A small tilting rotary table for milling machines hangs its body between two cheeks. This part is the near cheek. It comes off so that the body can go in from the side, and must return to the same place.

Heights are from the base's underside, depths from the base's end face.
- Base: the end face is 18 mm high and runs from 42 mm in front of the tilt axis to 123 mm behind it. It may be drilled. Only the base may touch the machine's table.
- Body: a 27.96 mm trunnion, 62 mm up, reaches 17.5 mm out. Its shoulder bears on the inner face.
- Lock: a 46 mm cap presses on the outer face with up to 22.5 kN and mustn't bottom on the trunnion.
- Tilt moment: 80 N m, half of it here.
- Scale: a 45 mm ring turns just inside. Its index plate, bent to 22.5 mm radius, has holes 6.5 mm out, 20 degrees either side of the top.
- Chips, coolant, oil once a shift.
- 1,000 a year.

The plate has to be a bearing, a clamping face and a removable wall at once. It is the same thickness all over, so I mill it from grey iron bar and need no pattern. Iron also suits a trunnion that gets little oil.

At 18 mm it is 0.5 mm thicker than the trunnion is long, so the cap pinches the plate and never bottoms.

Four M6 screws, sunk in counterbores, hold it to the base. Two 6 mm dowels, 48 mm apart, bring it back to the same place. They could carry the tilt moment alone: 40 N m / 0.048 m = 830 N each. Their holes here are 6.03 mm, so the plate slides off.

The foot stops 0.3 mm above the base's underside, which leaves the base alone standing on the machine.

From 84 mm wide at the foot the sides run in to a 22.5 mm radius round the bore. That is level with the scale ring, so the index plate lies right beside the ticks. Two M2 holes take its screws.

The part in build123d (millimetres):

```python
"""Side plate, lying on its inner face: x runs along the base's end face from under the tilt axis, y is the height above the base's underside, z the depth outward."""

from math import acos, atan, cos, degrees, radians, sin, tan
from build123d import *

BREAK = 0.5
AXIS_H = 62
CHEEK_T, CHEEK_HALF, CHEEK_R, CHEEK_KNEE = 18, 42, 22.5, 19
PLATE_SCREW_YS = (-33.5, -14.5, 14.5, 33.5)
PLATE_SCREW_Z = 9
PLATE_CBORE = 6.5
PLATE_FOOT = 0.3
DOWEL_YS = (-24, 24)
DOWEL_SEAT = 12
DOWEL_SLIP_D = 6.03
ZERO_SCREW_X = 6.5
ZERO_SCREW_ANGLE = 20
TRUNNION_D = 28
UNDER = Rot(180, 0, 0)
TAP_DRILL = {2: 1.6, 3: 2.5, 4: 3.3, 5: 4.2, 6: 5, 8: 6.8, 10: 8.5}


def polar(radius, angle):
    return radius * cos(radians(angle)), radius * sin(radians(angle))


def radial(radius, angle, z):
    """A place on a round face, its z axis pointing outward."""
    return Rot(0, 0, angle) * Pos(radius, 0, z) * Rot(0, 90, 0)


def drilled(places, d, depth, point=True):
    """Blind holes down the z axis of each place."""
    tip = [(0, -depth - d / 2 / tan(radians(59)) * point)]
    with BuildPart(mode=Mode.PRIVATE) as drill:
        with BuildSketch(Plane.XZ):
            Polygon((0, 1), *tip, (d / 2, -depth), (d / 2, 1), align=None)
        revolve(axis=Axis.Z)
    add([place * drill.part for place in places], mode=Mode.SUBTRACT)


def tapped(places, d, depth):
    """Blind threads; the tap drill goes half a diameter deeper."""
    drilled(places, TAP_DRILL[d], depth + d / 2)
    drilled(places, d, depth, point=False)


def cheek_outline(below=0, knee=5):
    """The rounded triangle of both cheeks; y and z in here are the plate's x and y."""
    rise = AXIS_H - CHEEK_KNEE
    touch = degrees(acos(CHEEK_R / (CHEEK_HALF**2 + rise**2) ** 0.5) - atan(rise / CHEEK_HALF))
    y, z = polar(CHEEK_R, touch)
    with BuildSketch(mode=Mode.PRIVATE) as outline:
        with BuildLine():
            Polyline((-y, AXIS_H + z), (-CHEEK_HALF, CHEEK_KNEE), (-CHEEK_HALF, -below), (CHEEK_HALF, -below), (CHEEK_HALF, CHEEK_KNEE), (y, AXIS_H + z))
            ThreePointArc((y, AXIS_H + z), (0, AXIS_H + CHEEK_R), (-y, AXIS_H + z))
        make_face()
        if knee:
            fillet(outline.vertices().group_by(Axis.Y)[1], knee)
    return outline.sketch


ZERO_SCREWS = [Pos(0, AXIS_H, 0) * radial(CHEEK_R, 90 + side * ZERO_SCREW_ANGLE, ZERO_SCREW_X) for side in (-1, 1)]

with BuildPart() as plate:
    extrude(cheek_outline(-PLATE_FOOT), CHEEK_T)
    with Locations((0, AXIS_H, CHEEK_T)):
        Hole(TRUNNION_D / 2)
    with Locations([(y, PLATE_SCREW_Z, CHEEK_T) for y in PLATE_SCREW_YS]):
        CounterBoreHole(6.6 / 2, 11 / 2, PLATE_CBORE)
    chamfer(plate.edges().group_by(Axis.Z)[-1], BREAK)
    drilled([Pos(y, PLATE_SCREW_Z) * UNDER for y in DOWEL_YS], DOWEL_SLIP_D, DOWEL_SEAT)
    tapped(ZERO_SCREWS, 2, 5)

result = plate.part
```
